The board is the base of a mini bike's padded seat. It carries the cushion and is what the seat is fixed by.

- Foam 220 × 178 mm, with 22 mm corners, is glued on top.
- Below, two crosswise steel bars, 25 mm wide, lie with their centres 82 mm ahead of and behind the middle. Each has screw holes 30 mm to either side of the centre line.
- M6 screws come up from below into knock-in nuts. These have an 8.08 mm barrel 9 mm long, and a 19 mm flange on the foam's side.
- The cover's cloth, 1 mm thick, folds 17 mm in under the edge all round. It is held by staples with 7.35 mm legs, which must not come through.
- The seat must sit flat on its bars.
- An 80 kg rider over a bump: 1.6 kN. 1,000 a year.

Staples and knock-in nuts both want wood, and plywood does not split along one grain as a plank would. It also routs cleanly at this volume without a mould.

The nuts set the thickness. A 9 mm barrel in a 12 mm board leaves 3 mm beneath it, and the staples stop well inside. Strength follows easily: 1.6 kN spread between bars 164 mm apart bends the board with 33 N m, about 8 MPa.

The outline copies the foam, 220 × 178 mm with 22 mm corners, so the cover is pulled over one continuous edge. Underneath, a rebate 1 mm deep and 18 mm wide runs all round. The folded cloth lies in it, flush with the 184 × 142 mm land in the middle, so the seat does not rock on its own hem.

Four 8 mm holes, at ±82 and ±30 mm, grip the nuts' barrels. All cuts are square to the faces.

The part in CadQuery (millimetres):

```python
"""Seat board."""

import cadquery as cq

SEAT_L = 220
SEAT_W = 178
SEAT_CORNER = 22
BOARD_T, COVER_T, HEM, HEM_R = 12, 1, 17, 7
SEAT_BAR_X = 82
SEAT_SCREW_Y = 30
SEAT_SCREWS = [(x * SEAT_BAR_X, y * SEAT_SCREW_Y) for x in (-1, 1) for y in (-1, 1)]
TEE_HOLE = 8

board = (
    cq.Workplane("XY")
    .workplane(offset=COVER_T)
    .rect(SEAT_L, SEAT_W)
    .extrude(BOARD_T - COVER_T)
    .edges("|Z")
    .fillet(SEAT_CORNER)
)

# the hem lies in a rebate round this land
land = (
    cq.Workplane("XY")
    .rect(SEAT_L - 2 * HEM - 2, SEAT_W - 2 * HEM - 2)
    .extrude(COVER_T)
    .edges("|Z")
    .fillet(HEM_R - 1)
)

result = (
    board.union(land)
    .faces(">Z")
    .workplane(origin=(0, 0, 0))
    .pushPoints(SEAT_SCREWS)
    .hole(TEE_HOLE)
)
```
